Close the underside of a drone's electronics bay against splashes and sun; the shell carries only itself and two light antennas. Take the seam with the upper cover as datum. There the outline is 284 mm wide and 400 long, with a 124 mm wide nose and tail and diagonal walls 155 mm from the centre.

Four M4 standoffs end 48 mm below the seam at (±36, ±178). Leg feet, 39 x 28 mm in plan with both outer corners cut off by 12 mm, pass down at (±106, ±80). Cables of 8 mm drop at (108, -38) and (108, -20), and one of 6 mm at (-108, -42). On each diagonal a rubber seal with a neck 56 wide and 48 high is centred 11 mm below the seam. Two 6 mm antenna studs leave the flanks 14 mm down, and a 15 x 6 mm port looks out of the nose just under the seam. A metal plate lies 36 to 39 mm below the seam. Its grommets round the cables and a rubber lip against the shell's walls keep out what splashes in through the floor's openings, and two 3 mm holes at (0, ±80) drain the bay into the shell. Sixty are needed yearly.

A large, thin cover at 60 a year suits thermoforming: one raised tool, then a router for the openings. I choose ASA because it stands sunlight, in a 2 mm wall.

The walls lean 5 degrees so that the shell releases from the tool, and the outside edges are rounded to 5 mm so that the sheet doesn't thin sharply there. The floor lies 50 mm below the seam. Its inner face is then at 48 mm and rests on the standoffs, where four 4.5 mm holes take the screws. The floor under the side wings is 3 mm higher.

The openings for the leg feet are 42 x 32 mm, which leaves 1 to 2 mm clear, so the feet don't load the plastic. The cables get 14 mm holes. All these openings are in the higher wings, so without a drain about 0.13 litres of water could stand in the middle of the floor, 3 mm deep, before it ran off. Two 10 mm holes at (±15, -180) drain it. Surface tension can hold 4 x 0.072 N/m / (9810 N/m³ x 0.005 m) = 5.9 mm of water in a 5 mm hole; less the 2 mm wall, that is more than the whole 3 mm. In a 10 mm hole it holds 2.9 mm, so the hole keeps back at most 1 mm. While the drone stands level, puddles 2 to 3 mm thick can still cling to the plastic. The holes are at the nose, where the water falls ahead of the hopper and not on its breather, its filler cap or the battery; such puddles, and what gathers at the tail on sloping ground, run to them in forward flight, when the nose is low. The arm notches are open at the seam, so the arms can be lowered in from above with their seals on. The rim stops 0.25 mm short of the seam plane to leave room for a seal.

The model, in FreeCAD:

```python
"""Lower shell."""

import math
import FreeCAD as App
import Part
from FreeCAD import Vector

CLEAR_M4 = 4.5
ARM_Z = 744
ARM_ANGLES = (-45, 45, 135, 225)
SEAT_RADII, SEAT_BOLT_Y = (105, 139), (-26, 0, 26)
SHELL_SCREWS = [(x, y) for y in (-178, 178) for x in (-36, 36)]
CABLE_PORTS, CABLE_PORT_D = [(108, -38), (108, -20), (-108, -42)], 14
SHELL_DRAINS, SHELL_DRAIN_D = [(-15, -180), (15, -180)], 10  # in the low middle of the floor, ahead of the hopper
SEAM_Z, SEAM_GAP, SHELL_WALL, SHELL_DEPTH, SHELL_ROUND = 755, 0.5, 2, 50, 5
BODY_HALF_W, BODY_DIAGONAL, SPINE_HALF_W, BODY_HALF_L, NOSE_CHAMFER = 142, 155, 62, 200, 17
SHELL_DRAFT = 5
NOTCH_W, NOTCH_H, NOTCH_CORNER = 56, 48, 3
PORT_W = 16
PORT_H = 7
ANTENNA_Z = -14
ANTENNA_STUD = 6.5
LEG_Y = (SEAT_RADII[1] - SEAT_BOLT_Y[2]) / math.sqrt(2)  # the leg feet's distance from the middle
SOCKET_WINDOW_X, SOCKET_WINDOW = 106, (42, 32, 13, 4)
Z = Vector(0, 0, 1)


def sin(degrees):
    return math.sin(math.radians(degrees))


def cos(degrees):
    return math.cos(math.radians(degrees))


def tan(degrees):
    return math.tan(math.radians(degrees))


def polar(radius, angle):
    return radius * cos(angle), radius * sin(angle)


def mirrored(planes):
    """The planes, each a point and a normal, with their images on the left and at the other end."""
    found = {}
    for plane in planes:
        for sx in (1, -1):
            for sy in (1, -1):
                point, way = (Vector(v.x * sx, v.y * sy, v.z) for v in plane)
                found[tuple(round(v, 4) + 0 for v in way)] = (point, way)
    return list(found.values())


def faceted(planes, radius, inset=0):
    """A block cut back to its facets, with all edges rounded; inset gives the room inside a wall of that thickness."""
    block = Part.makeBox(900, 900, 900, Vector(-450, -450, -450))
    for point, way in planes:
        waste = Part.makeBox(2000, 2000, 1000, Vector(-1000, -1000, 0))
        place = App.Placement(point - way * radius, App.Rotation(Z, way))
        block = block.cut(waste.transformed(place.toMatrix()))
    return Part.makeSolid(block.Solids[0].makeOffsetShape(radius - inset, 1e-4, join=0))


def wall(distance, angle, draft):
    """A wall at that distance from the middle on the seam, leaning in above it (below it, if the draft is negative)."""
    return Vector(*polar(distance, angle), 0), Vector(*polar(cos(draft), angle), sin(draft))


def wing_walls(draft):
    return [wall(BODY_HALF_W, 0, draft), wall(BODY_DIAGONAL, 45, draft), wall(BODY_HALF_L - 34, 90, draft)]


def spine_walls(draft):
    return [wall(SPINE_HALF_W, 0, draft), wall(BODY_HALF_L, 90, draft), wall((SPINE_HALF_W + BODY_HALF_L - NOSE_CHAMFER) * cos(45), 45, draft)]


def shell_form(inset):
    """The tray under the electronics bay, run on above the seam."""
    spine_ends = [(Vector(0, 0, 22), Z), (Vector(0, 0, -SHELL_DEPTH), -Z)]
    wing_ends = [(Vector(0, 0, 22 - 3), Z), (Vector(0, 0, -SHELL_DEPTH + 3), -Z)]
    spine = faceted(mirrored(spine_ends + spine_walls(-SHELL_DRAFT)), SHELL_ROUND, inset)
    wings = faceted(mirrored(wing_ends + wing_walls(-SHELL_DRAFT)), SHELL_ROUND, inset)
    return spine.fuse(wings).removeSplitter()


def arm_notches():
    notch = Part.makeBox(20, NOTCH_W, NOTCH_H, Vector(BODY_DIAGONAL - 10, -NOTCH_W / 2, ARM_Z - SEAM_Z - NOTCH_H / 2))
    notch = notch.makeFillet(NOTCH_CORNER, [e for e in notch.Edges if e.BoundBox.XLength > 19])
    return [notch.rotated(Vector(0, 0, 0), Z, angle) for angle in ARM_ANGLES]


def pointed(length, width, point, radius):
    """A cutter through the floor: a rounded oblong with both corners toward +x cut off."""
    x, y = length / 2, width / 2
    corners = [(-x, -y), (x - point, -y), (x, -y + point), (x, y - point), (x - point, y), (-x, y), (-x, -y)]
    plan = Part.Face(Part.makePolygon([Vector(px, py, -SHELL_DEPTH) for px, py in corners]))
    block = plan.extrude(Vector(0, 0, 10))
    return block.makeFillet(radius, [e for e in block.Edges if e.BoundBox.ZLength > 9])


def floor_holes(places, diameter):
    return [Part.makeCylinder(diameter / 2, 10, Vector(x, y, -SHELL_DEPTH)) for x, y in places]


def antenna_holes():
    """Holes square to the side walls."""
    holes = []
    for side in (1, -1):
        way = Vector(side * cos(SHELL_DRAFT), 0, -sin(SHELL_DRAFT))
        place = Vector(side * (BODY_HALF_W + ANTENNA_Z * tan(SHELL_DRAFT)), 0, ANTENNA_Z)
        holes.append(Part.makeCylinder(ANTENNA_STUD / 2, 10, place - way * 5, way))
    return holes


window = pointed(*SOCKET_WINDOW)
socket_windows = [
    window.translated(Vector(SOCKET_WINDOW_X, end * LEG_Y, 0)).rotated(Vector(0, 0, 0), Z, turn)
    for turn in (0, 180)
    for end in (1, -1)
]

shell = shell_form(0).cut(shell_form(SHELL_WALL))
shell = shell.cut(Part.makeBox(900, 900, 100, Vector(-450, -450, -SEAM_GAP / 2)))
shell = shell.cut(arm_notches())
shell = shell.cut(Part.makeBox(PORT_W, 12, 2 * PORT_H, Vector(-PORT_W / 2, -BODY_HALF_L - 6, -PORT_H)))
shell = shell.cut(
    socket_windows
    + floor_holes(CABLE_PORTS, CABLE_PORT_D)
    + floor_holes(SHELL_DRAINS, SHELL_DRAIN_D)
    + floor_holes(SHELL_SCREWS, CLEAR_M4)
)
shell = shell.cut(antenna_holes())

result = shell.removeSplitter()
Part.show(result)
```
